On each side of a folding toy's ABS body, the end of a hinge pivot shows in a round recess. A grey disc is to hide it and look like a machine's joint cover.

- Recess: 41 mm across at its floor, slightly wider at the mouth, 3.5 mm deep.
- The pivot, 6.8 mm across, turns in the middle of the recess and ends 0.2 mm below its floor. It must not be touched.
- Outside the recess nothing is closer than 10 mm.
- Little fingers will try to prise the disc out, so its edge should offer no hold.
- It carries no load.
- It is fitted by hand once the body is closed, in any position.
- Two per toy: 100,000 a year.

This is trim in its own colour, to be fixed in an ABS recess. I mould it in grey ABS and glue it in.

The rim is 40.8 mm across, which leaves 0.2 mm in the recess for glue. Its wall is 2 mm thick and stands on the recess floor. Inside, the disc is hollow to a height of 3.1 mm, well clear of the turning pivot.

At its edge the cap is 3.6 mm high, nearly level with the 3.5 mm recess, so a fingernail finds no step. From there it rises to 5 mm, and a shallow ring groove gives it the look of a bearing cover. The top is 1.9 mm thick, much like the rim, so it cools evenly.

The shape is round, so it fits in any position. Only a flat, 0.6 mm deep, interrupts the lowest 2 mm of the rim. The gate sits there, and its scar cannot touch the recess wall.

A flat up the whole rim would miss the need for an edge without a hold. It would leave an open slot beside the recess wall, almost 0.8 mm wide and some 10 mm long, where a fingernail could get in and prise. So the rim is fully round above the flat, about 0.2 mm from the recess wall. The mould's core half forms the flat, which is drafted to leave that half, and the gate enters there.

CAD program (build123d, mm):

```python
"""Side cap."""

import math
from functools import cache
from build123d import *

DRAFT = 1.0
GLUE_GAP = 0.1
GATE_SINK = 0.6
ADD = Mode.ADD
CUT = Mode.SUBTRACT


def across(axis, level):
    """The sketch plane square to an axis: x takes (y, z), y takes (x, z), z takes (x, y)."""
    return {"x": Plane((level, 0, 0), (0, 1, 0), (1, 0, 0)), "y": Plane((0, level, 0), (1, 0, 0), (0, -1, 0)), "z": Plane((0, 0, level), (1, 0, 0), (0, 0, 1))}[axis]


def outline(*corners):
    """A sketch through corners (u, v) or (u, v, radius). Like every sketch here, it can be drawn inset."""
    def sketch(inset=0.0):
        points = [Vector(c[0], c[1]) for c in corners]
        sense = math.copysign(1, sum(a.cross(b).Z for a, b in zip(points, points[1:] + points[:1])))
        stops = []
        for k, corner in enumerate(corners):
            a, b = (points[k] - points[k - 1]).normalized(), (points[(k + 1) % len(points)] - points[k]).normalized()
            at = points[k] + Vector(-a.Y - b.Y, a.X + b.X) * (sense * inset / (1 + a.dot(b)))
            if len(corner) == 2:
                stops.append([at])
                continue
            radius = max(corner[2] - inset * math.copysign(1, sense * a.cross(b).Z), 0.3)
            half = math.radians(a.get_angle(b)) / 2
            stops.append([at - a * radius * math.tan(half), at + (b - a).normalized() * radius * (1 / math.cos(half) - 1), at + b * radius * math.tan(half)])
        return joined(stops)
    return sketch


def joined(stops):
    edges = []
    for stop, following in zip(stops, stops[1:] + stops[:1]):
        edges += [Edge.make_three_point_arc(*stop)] if len(stop) == 3 else []
        edges.append(Edge.make_line(stop[-1], following[0]))
    return Face(Wire(edges))


def box(u0, u1, v0, v1, *radius):
    return outline((u0, v0, *radius), (u1, v0, *radius), (u1, v1, *radius), (u0, v1, *radius))


def pad(sketches, axis, start, end, draft=DRAFT, inset=0.0, edge=0.0, mode=ADD):
    """Extrudes sketches along an axis. They shrink toward the end by the draft; edge chamfers that end."""
    depth, slope = abs(end - start), math.tan(math.radians(draft))
    levels = [(start, inset), (end, inset + slope * depth + edge)]
    if edge:
        levels[1:1] = [(end - math.copysign(edge, end - start), inset + slope * (depth - edge))]
    sketches = sketches if isinstance(sketches, list) else [sketches]
    add([Solid.make_loft([across(axis, level) * sketch(by).outer_wire() for level, by in levels], ruled=True) for sketch in sketches], mode=mode)


def turned(*corners, axis="z", mode=ADD):
    """Revolves a section (radius, height) about z, or (radius, y) about y."""
    face = outline(*corners)()
    revolve(Plane.XZ * face if axis == "z" else face, Axis.Z if axis == "z" else Axis.Y, mode=mode)


CAP_D = 41


@cache
def make_side_cap():
    r = CAP_D / 2 - GLUE_GAP
    with BuildPart() as cap:
        turned((0, 5), (13.5, 5), (14, 4.5), (15, 4.5), (15.5, 5), (17.5, 5), (18.3, 4.2), (r - 0.1, 3.6), (r, 0), (r - 2, 0), (r - 2.1, 2.4), (17, 3.1), (0, 3.1))
        pad(box(-CAP_D, GATE_SINK - r, -CAP_D, CAP_D), "z", 0, 2, mode=CUT)  # a flat keeps the gate's scar off the seat; the round rim above it leaves no hold for a fingernail
    return cap.part


result = make_side_cap()
```
